A technician pulls an optical module out of a crowded rack by this handle, with the cable still plugged in. Datum, mm: x back from the module's front face (negative is towards the user), y from the centreline, z up from the body's underside.

It holds on to two steel tangs, 0.5 thick, centred on |y|=8.325. They reach forward to x=-8.3, with their upper edge at z=7.3. Their lower edge is at z=1.35 and slopes up from x=-5 to z=4.6 at the tip. Each has three 1.7 holes at (x, z) = (-3.7, 2.95), (-3.7, 5.7) and (-6.6, 5.7). Keep it in front of x=-2. The cable plug, 12.4 wide and 7.7 high, and its 3 mm cord come straight out on z=4.4.

The grip must start at least 20 in front of the module and end within 60. Stay inside 21 wide and below z=11.5. The pull is up to 90 N, shared by the tangs, at 0 to 70 °C. Quantity: 200,000 a year.

A stiff handle would block the plug, so I use TPU, moulded straight over the tangs. It fills the three holes in each. At 45 N a side the plugs of TPU see 45 / (3 x 2 x 2.27) = 3.3 MPa in double shear, without counting any bond.

Two arms run forward outside the plug, with about 13 mm between them at the waist. Each is about 1.65 x 3.4 mm at mid height, so 45 N gives 8 MPa. It stretches, but stays far below the strength of TPU.

The arms meet in a pad from 33.8 to 46.2 mm in front of the module. The pad rises to lie over the cord, with about 0.5 mm to spare, and is hollowed underneath for a cable boot. A recess 1.4 mm deep on top gives the thumb a hold. The sides lean by 1 degree to leave the mould. The back face leans too, from x=-2.2 at the top to x=-2.02 at its foot. Starting at -2.1, the foot would reach x=-1.92, 0.08 past the limit of -2.

CAD program (FreeCAD, mm):

```python
"""Pull tab."""

from math import radians, sin, tan
import FreeCAD as App
import Part
from FreeCAD import Vector

WIDTH = 18.35
HALF = WIDTH / 2
NOSE_TOP = 10.3
LEDGE = 1.25
PLAY = 0.1
SHEET = 0.5
ARM_Y = HALF - SHEET / 2
ARM_Z0 = LEDGE + PLAY
TANG_TOP, JOGGLE, JOGGLE_X = 7.3, 0.6, -0.5
TANG_END, TANG_STEP, TANG_FOOT = -8.3, 4.6, -5
TANG_HOLES, TANG_HOLE_D = [(-3.7, 2.95), (-3.7, 5.7), (-6.6, 5.7)], 1.7  # key the pull tab
TANG_OUTLINE = [(JOGGLE_X - JOGGLE, TANG_TOP), (TANG_END, TANG_TOP), (TANG_END, TANG_STEP), (TANG_FOOT, ARM_Z0),
                (JOGGLE_X - JOGGLE, ARM_Z0)]
CORNER_R = 0.3
TAB_X, TAB_END, TAB_ARM, TAB_DEPTH, TAB_CORNER, TAB_DRAFT = -2.2, -46.2, 1.85, 3.4, 4, 1  # the back face's foot stays in front of x = -2
ROOT_X, ROOT_Z, ROOT_STEP = -6.3, 0.7, 1.8
TAB_TOP = [(TAB_X, 8.1), (-10, 8.1), (-22, 7.3), (-34.5, 10.2), (TAB_END, 9.8)]  # the soft pad lies over the patch cord
TAB_SIDE = [(TAB_X, 9.25), (-8, 9.25), (-20, 8.4), (-39, 9.25), (TAB_END, 9.25)]
TAB_RADII, ARM_START, WINDOW_R = [30, 50, 24], -9.4, 1
THUMB_X, THUMB_DEPTH, THUMB_TILT, THUMB_RECESS, TAB_EDGE = -33.8, 1.4, 2, (13.2, 14), 0.4
THUMB_FLOOR = 1.1  # hollow underneath for the cord's boot


def rounded_polygon(corners, radii):
    """A closed outline from a sharp first corner, with these radii at the others."""
    edges = []
    last = corners[0]
    for before, corner, after, radius in zip(corners, corners[1:], corners[2:] + corners[:1], radii):
        if radius == 0:
            edges.append(Part.makeLine(last, corner))
            last = corner
            continue
        back, ahead = (before - corner).normalize(), (after - corner).normalize()
        half_angle = back.getAngle(ahead) / 2
        reach = radius / tan(half_angle)
        start, end = corner + back * reach, corner + ahead * reach
        middle = corner + (back + ahead).normalize() * (radius / sin(half_angle) - radius)
        edges.append(Part.makeLine(last, start))
        edges.append(Part.Arc(start, middle, end).toShape())
        last = end
    edges.append(Part.makeLine(last, corners[0]))
    return Part.Wire(edges)


def rounded_rectangle(center, length, width, radius):
    """A horizontal rectangle around center, with rounded corners."""
    x, y = length / 2 - radius, width / 2 - radius
    arcs = [
        Part.makeCircle(radius, center + Vector(dx, dy, 0), Vector(0, 0, 1), angle, angle + 90)
        for dx, dy, angle in [(x, y, 0), (-x, y, 90), (-x, -y, 180), (x, -y, 270)]
    ]
    edges = []
    for arc, after in zip(arcs, arcs[1:] + arcs[:1]):
        edges.append(arc)
        edges.append(Part.makeLine(arc.valueAt(arc.LastParameter), after.valueAt(after.FirstParameter)))
    return Part.Wire(edges)


def make_tang():
    """The end of the slider's arm that sits in the tab."""
    y = ARM_Y - JOGGLE + SHEET / 2
    outline = rounded_polygon([Vector(x, y, z) for x, z in TANG_OUTLINE], [CORNER_R] * 3 + [0])
    tang = Part.Face(outline).extrude(Vector(0, -SHEET, 0))
    for x, z in TANG_HOLES:
        tang = tang.cut(Part.makeCylinder(TANG_HOLE_D / 2, SHEET, Vector(x, y, z), Vector(0, -1, 0)))
    return tang


def tab_plan(z, inset):
    """The tab seen from above, waisted between root and pad."""
    side = [(x, y - inset) for x, y in [(0, TAB_SIDE[0][1]), *TAB_SIDE[1:-1], (TAB_END + inset, TAB_SIDE[-1][1])]]
    radii = [*TAB_RADII, TAB_CORNER - inset]
    outline = side + [(x, -y) for x, y in reversed(side)]
    return rounded_polygon([Vector(x, y, z) for x, y in outline], radii + radii[::-1] + [0])


def tab_loft(bottom_inset, top_inset):
    wires = [tab_plan(0, bottom_inset), tab_plan(NOSE_TOP, top_inset)]
    return Part.makeLoft(wires, True, True)


def tab_underside():
    return [(x, z - TAB_DEPTH) for x, z in [(ARM_START, TAB_TOP[0][1]), *TAB_TOP[2:]]]


def thumb_recess(side):
    """The finger pad's recess: side is 1 above its floor and -1 below."""
    floor = App.Placement(Vector(THUMB_X, 0, TAB_TOP[3][1] - THUMB_DEPTH), App.Rotation(Vector(0, 1, 0), -THUMB_TILT))
    length, width = THUMB_RECESS
    height = 2 * THUMB_DEPTH
    flare = height * tan(radians(15))
    corner = TAB_CORNER - TAB_ARM
    center = Vector(3 - length / 2, 0, min(0, side * THUMB_FLOOR))
    inner = rounded_rectangle(center, length, width, corner)
    outer = rounded_rectangle(
        center + Vector(0, 0, side * height), length + 2 * flare, width + 2 * flare, corner + flare
    )
    recess = Part.makeLoft([inner, outer], True, True)
    end_face = min(recess.Faces, key=lambda face: side * face.CenterOfMass.z)
    recess = recess.makeFillet(0.9, end_face.Edges)
    recess.Placement = floor
    return recess


keyed = True

lean = NOSE_TOP * tan(radians(TAB_DRAFT))
profile_points = (
    TAB_TOP
    + tab_underside()[::-1]
    + [(ROOT_X, ROOT_STEP), (ROOT_X + 0.1, ROOT_Z), (TAB_X + lean, ROOT_Z)]
)
profile_wire = rounded_polygon(
    [Vector(x, -WIDTH, z) for x, z in profile_points],
    TAB_RADII + [0, 0] + TAB_RADII[:0:-1] + [0] * 4,
)
profile = Part.Face(profile_wire).extrude(Vector(0, 2 * WIDTH, 0))

# between the arms
size = 3 * WIDTH
window_space = (
    Part.makeBox(size, size, size, Vector(0, -size / 2, -size / 2))
    .rotated(Vector(0, 0, 0), Vector(0, 1, 0), -TAB_DRAFT)
    .translated(Vector(THUMB_X, 0, TAB_TOP[3][1] - TAB_DEPTH))
)
window = tab_loft(TAB_ARM, TAB_ARM - lean).common(window_space)
window_back = min(window.Faces, key=lambda face: face.CenterOfMass.x)
window = window.makeFillet(WINDOW_R, [edge for edge in window_back.Edges if edge.BoundBox.ZLength > 1])

tab = tab_loft(0, lean).common(profile).cut(window)


def middle_normal(face):
    u0, u1, v0, v1 = face.ParameterRange
    return face.normalAt((u0 + u1) / 2, (v0 + v1) / 2)


crown = [face for face in tab.Faces if middle_normal(face).z > 0.9]
crown_edges = [edge for face in crown for edge in face.Edges]
rim = [edge for edge in crown_edges if sum(edge.isSame(other) for other in crown_edges) == 1]
tab = tab.makeFillet(TAB_EDGE, rim)

tab = tab.cut(thumb_recess(1)).cut(thumb_recess(-1))
if keyed:
    tang = make_tang()
    tab = tab.cut(tang).cut(tang.mirror(Vector(0, 0, 0), Vector(0, 1, 0)))

result = tab
Part.show(result)
```
